We need the left crank arm of a bicycle, 165 mm between axes. Put the origin on the bracket axis, with x along the arm and z outward.

The bracket spindle ends at z = 5 in a square taper, 12.65 mm across flats, 2° per side. An M8 bolt with an 18 mm flange pulls the arm on, and dealers remove it with an M22 x 1 puller. The bracket cup ends at z = −16. The pedal screws in at x = 165 with a left-hand 9/16 in x 20 TPI thread, its shoulder, a 15 mm hexagon, at z = 30.5. The frame's stay reaches z = 4.4 at 179 mm radius.

A standing rider puts 1,000 N on the pedal, 46 mm outside its shoulder. Road salt; 20,000 a year.

Twist governs this arm, because the foot pushes well outside it. Near the pedal eye the section is 12 mm thick and about 20 mm wide on average. 1,000 N acting 53 mm out gives 78 MPa of shear, and with the bending about 140 MPa combined. Forged 6061-T6 has the yield for that; fatigue must be tested.

The back of the arm steps outward by 17.5 mm between x = 48 and 146, which clears the frame's stay by 13 mm. Toward the spindle the arm grows to 33 x 18.5 mm.

A 36 mm boss outside surrounds the puller thread. A 30 mm neck inside lengthens the square hole, which is drilled, then broached to the 2° taper. The neck ends at z = −12, 4 mm from the cup. The bolt seats at z = 7, 2 mm beyond the spindle's end, so it can keep pulling the taper tight. The puller thread is 10 mm deep.

The model, in CadQuery:

```python
"""Left crank."""

from math import radians, tan
import cadquery as cq

DRAFT, STOCK = 4, 1  # on forgings
CRANK_LENGTH, CRANK_BACK, CRANK_BOSS, CRANK_NECK = 165, 51.5, (36, 20), (30, 12)
CRANK_ARM = [(0, 0, 33, 18.5), (48, 0, 29, 16), (146, 17.5, 23, 12), (CRANK_LENGTH, 17.5, 23, 12)]  # x, back, wide, thick
PEDAL_FACE, PEDAL_THREAD = 30.5, (14.29, 1.27)  # 9/16 in x 20 TPI, left-hand on the left
AXLE_END, SQUARE, SQUARE_TAPER, SQUARE_TOP = 56.5, 12.65, 2, 7  # JIS square taper, 113 long


def arm_section(x, back, wide, thick):
    corners = [(-wide / 2, back), (wide / 2, back), (wide / 2 - 2, back + thick), (2 - wide / 2, back + thick)]
    section = cq.Sketch().polygon(corners + corners[:1]).vertices(">Y").fillet(5).reset()
    return section.moved(cq.Location((0, 0, x)))


def boss(d, high, edge):
    cone = cq.Solid.makeCone(d / 2, d / 2 - high * tan(radians(DRAFT)), high)
    return cq.Workplane(obj=cone).edges(">Z").fillet(edge)


def bore(x, z, d, depth):
    """A round cutter about a line parallel to z, from z up (or down, if depth is negative)."""
    return cq.Workplane("XY", origin=(x, 0, z)).circle(d / 2).extrude(depth)


EYE_D, SQUARE_FIT = 28, 0.03
SQUARE_SMALL = SQUARE - SQUARE_FIT - 2 * tan(radians(SQUARE_TAPER)) * (SQUARE_TOP + CRANK_BACK - AXLE_END)

# forging
eye = CRANK_ARM[-1][1]
forging = (
    cq.Workplane("YZ")
    .placeSketch(*[arm_section(*section) for section in CRANK_ARM])
    .loft(ruled=True)
    .union(boss(*CRANK_BOSS, 3))
    .union(boss(*CRANK_NECK, 2).rotate((0, 0, 0), (1, 0, 0), 180))
    .union(boss(EYE_D, PEDAL_FACE + STOCK - eye, 2.5).translate((CRANK_LENGTH, 0, eye)))
)

# square taper, widest at the back
square_depth = SQUARE_TOP + CRANK_NECK[1]
square_large = SQUARE_SMALL + 2 * square_depth * tan(radians(SQUARE_TAPER))
square = (
    cq.Workplane("XY", origin=(0, 0, -CRANK_NECK[1]))
    .rect(square_large, square_large)
    .workplane(offset=square_depth)
    .rect(SQUARE_SMALL, SQUARE_SMALL)
    .loft(ruled=True)
)

result = (
    forging
    .cut(bore(0, SQUARE_TOP, 21, 15))
    .cut(bore(0, CRANK_BOSS[1], 22, -10))  # M22 x 1 for a puller
    .cut(bore(CRANK_LENGTH, PEDAL_FACE, EYE_D, 6))
    .cut(bore(CRANK_LENGTH, PEDAL_FACE, PEDAL_THREAD[0], -14))
    .cut(square)
)
```
